Design the last gear in the wheel drive of a small floor robot, 200,000 a year. Heights are in millimetres from the floor of its closed, greased case. It meshes with a 13-tooth pinion of module 0.6, shifted +0.3, at 18.9 mm centres and from 0.3 to 5.1 high. Directly above that pinion, on the same shaft, a wheel of 14.2 mm radius turns between 5.1 and 9.1. The gear drives a steel axle with a knurled seat, 5.6 mm in diameter, from 0.8 to 8.4. A bronze bush of 8 mm outside diameter lies flush in the floor, and the lid is at 9.5. Torque is 0.2 N m in steady running and 0.4 N m at the limit, at 90 rpm.

With 18.9 mm centres and a 13-tooth pinion, the gear has 50 teeth, shifted -0.3. Acetal runs quietly in grease and moulds to size, so it is injection moulded.

At 0.4 N m the teeth carry 0.4 / 0.015 = 27 N. On a face 4.3 mm wide that bends them at about 26 MPa.

The neighbouring wheel leaves 18.9 - 14.2 = 4.7 mm beside the axle, so the upper hub has a radius of 4.35 mm. It runs up to 0.2 mm below the lid, which gives the knurl its full 7.6 mm of grip. The bore is 5.52 mm, a press fit on the knurl. At the limit the grip is sheared at about 1 MPa.

A recess 2 mm deep leaves a 2.3 mm web and a 1.7 mm rim under the teeth, close to an even thickness. A low face round the bore takes thrust on the bush.

The part in CadQuery (millimetres):

```python
"""Output gear. The floor of its case is at z = 1.8 (PLATE), and z points to the lid."""

from math import acos, cos, degrees, radians, sin, tan
import cadquery as cq

DRAFT = 1
OUTPUT_WHEEL = (50, 0.6, -0.3)
BACKLASH = 0.07
PLATE = 1.8
LAST_STAGE = (2.1, 6.4)
CASE_DEPTH = 11.3
AXLE_SEAT_D = 5.6


def polar(r, angle):
    return r * cos(radians(angle)), r * sin(radians(angle))


def tip_r(gear):
    return gear[1] * (gear[0] / 2 + 1 + gear[2])


def level(z):
    return cq.Workplane("XY", origin=(0, 0, z))


def spur_gear(gear, z0, z1):
    """Involute teeth at 20 degrees, one of them on +x."""
    count, module, shift = gear
    pitch, pressure = count * module / 2, radians(20)
    base, tip, root = pitch * cos(pressure), tip_r(gear), pitch - module * (1.25 - shift)
    low = max(base, root)
    middle = (low + tip) / 2

    def involute(angle):
        return tan(angle) - angle

    def half(r):
        thickness = module * (radians(90) + 2 * shift * tan(pressure)) - BACKLASH
        return degrees(thickness / (2 * pitch) + involute(pressure) - involute(acos(min(base / r, 1))))

    def at(k, r, side):
        return polar(r, 360 * k / count + side * half(r))

    profile = level(z0).moveTo(*at(-1, root, 1))
    for k in range(count):
        profile = (
            profile.lineTo(*at(k, root, -1))
            .lineTo(*at(k, low, -1))
            .threePointArc(at(k, middle, -1), at(k, tip, -1))
            .lineTo(*at(k, tip, 1))
            .threePointArc(at(k, middle, 1), at(k, low, 1))
            .lineTo(*at(k, root, 1))
        )
    return profile.close().extrude(z1 - z0)


# Rim and hub on a web; the recess opens downward
recess_r = tip_r(OUTPUT_WHEEL) - 2.25 * OUTPUT_WHEEL[1] - 1.7
recess = level(LAST_STAGE[0]).circle(recess_r).circle(5).extrude(2)
wheel = spur_gear(OUTPUT_WHEEL, *LAST_STAGE).cut(recess)

upper_boss = level(LAST_STAGE[1]).circle(4.35).extrude(CASE_DEPTH - 0.2 - LAST_STAGE[1], taper=DRAFT)
lower_pad = level(PLATE + 0.1).circle(4.3).extrude(LAST_STAGE[0] - PLATE - 0.1)
bore = level(0).circle(AXLE_SEAT_D / 2 - 0.04).extrude(CASE_DEPTH)

result = wheel.union(upper_boss).union(lower_pad).cut(bore)
```
